A fabric cuff on the upper arm reads muscle signals. This housing sits on it and holds the electronics. 100 a year.

Datum: band's outer surface under the box's centre; x along the arm, y round it, z outward.
- Band: outside radius 48 mm, 2 mm thick, with 30 mm free between its edge tapes.
- Cell: 20 × 26 × 4 mm, under the board.
- Board: 26 × 39 × 1 mm with corners rounded to 2 mm, underside at z = 7.6, parts up to 3.3 mm high on top. Screw holes at (10, −16.5) and (−10, 16.5); two 2.2 mm tapping screws come through lid and board and end at z = 0.6.
- At the +x edge: six leads on a plug 13 mm wide, centred on y = −6, and a USB-C socket at y = 10 that reaches x = 14.2. At the −x edge: a switch at y = −12.
- Skin electrode: a 2.6 mm shank comes through the band at y = −14.8, leaning 18 degrees, and goes 5 mm in.
- Clothing slides over it: 15 mm high at most with its lid, without screw heads. Sweat.

The box combines a curved base, a leaning boss and odd windows, and only 100 are made. Printed PA12 needs no tool for any of that.

It is 29 × 42 mm outside with 1.2 mm walls, which leaves 0.3 mm round the board and fits between the tapes. The rim is at 12.2 mm, just above the tallest parts. Over its middle 30 mm the underside is hollowed to the band's 48 mm radius, so the box sits without rocking.

The cell lies on a 1.4 mm floor. Four posts hold the board above it: two of 4.6 mm with 1.7 mm holes for the screws, and two of 3 mm under the free corners, so the board doesn't tip when a plug is pushed in.

The windows for leads, USB socket and switch run up to the rim. The board can then drop straight in with the socket standing in the wall's thickness. But under the lid they are openings 4 mm high and 13.2, 9.6 and 8 mm wide without a seal, so the box doesn't keep sweat off the board. The board's designer is therefore asked for an acrylic conformal coating on both sides, 0.05 mm thick, with the wires' pads and the contacts of plug, USB socket and switch masked. Once the wires are soldered on, their joints are brushed with the same coating. That leaves 0.25 mm round the board. The masked contacts stay bare and can corrode, and a wet cuff must dry before it is charged.

For the electrode, a 5 mm boss leans with the shank and has a 2.8 mm hole, which leaves 0.1 mm all round for glue.

The part in CadQuery (millimetres):

```python
"""Cuff box."""

import math
import cadquery as cq

PRINT_PLAY = 0.2
CUFF_R = 46
CUFF_THICK = 2
REFERENCE_ANGLE = 96
REFERENCE_SHANK = 7
SHANK_D = 2.6
SHANK_HOLE = SHANK_D + PRINT_PLAY
BOX_ANGLE = 114
BOX = (29, 42, 12.2)
BOX_WALL = 1.2
BOX_FLOOR = 1.4
CUFF_BOARD_Z = 7.6
CUFF_BOARD_HOLES = ((10, -16.5), (-10, 16.5))
LEAD_PLUG_Y = -6
USB_Y = 10
POWER_SWITCH_Y = -12

CUFF_OUT = CUFF_R + CUFF_THICK
TILT = math.radians(BOX_ANGLE - REFERENCE_ANGLE)
REFERENCE_IN_BOX = cq.Plane(
    origin=(0, -CUFF_R * math.sin(TILT), CUFF_R * math.cos(TILT) - CUFF_OUT),
    xDir=(1, 0, 0),
    normal=(0, -math.sin(TILT), math.cos(TILT)),
)


def box_block(inset, z0, z1):
    return (
        cq.Workplane("XY", origin=(0, 0, z0))
        .rect(BOX[0] - 2 * inset, BOX[1] - 2 * inset)
        .extrude(z1 - z0)
        .edges("|Z")
        .fillet(3.3 - inset)
    )


def posts(points, d):
    return (
        cq.Workplane("XY", origin=(0, 0, BOX_FLOOR))
        .pushPoints(points)
        .circle(d / 2)
        .extrude(CUFF_BOARD_Z - BOX_FLOOR)
    )


cuff = cq.Workplane("YZ").center(0, -CUFF_OUT).circle(CUFF_OUT).extrude(20, both=True)
box = box_block(0, -2.5, BOX[2]).cut(cuff).cut(box_block(BOX_WALL, BOX_FLOOR, BOX[2]))

screw_holes = (
    cq.Workplane("XY")
    .pushPoints(CUFF_BOARD_HOLES)
    .circle(1.7 / 2)
    .extrude(CUFF_BOARD_Z)
)
box = box.union(posts(CUFF_BOARD_HOLES, 4.6)).cut(screw_holes)
box = box.union(posts([(-x, y) for x, y in CUFF_BOARD_HOLES], 3))  # under the board's free corners

boss = (
    cq.Workplane(REFERENCE_IN_BOX)
    .workplane(offset=CUFF_THICK + BOX_FLOOR)
    .circle(5 / 2)
    .extrude(REFERENCE_SHANK - CUFF_THICK - BOX_FLOOR)
)
shank_hole = cq.Workplane(REFERENCE_IN_BOX).circle(SHANK_HOLE / 2).extrude(REFERENCE_SHANK)
box = box.union(boss).cut(shank_hole)

# way of the leads, and windows of the charge socket and the power switch; they have no seal, so the board is coated against sweat
sill, top = CUFF_BOARD_Z + 0.6, BOX[2] + 1
for y, half, side in ((LEAD_PLUG_Y, 6.6, 1), (USB_Y, 4.8, 1), (POWER_SWITCH_Y, 4, -1)):
    window = (
        cq.Workplane("YZ", origin=(side * (BOX[0] / 2 - 2), 0, 0))
        .center(y, (sill + top) / 2)
        .rect(2 * half, top - sill)
        .extrude(side * (BOX[0] / 2 + 2))
        .edges("|X and <Z")
        .fillet(1)
    )
    box = box.cut(window)

result = box
```
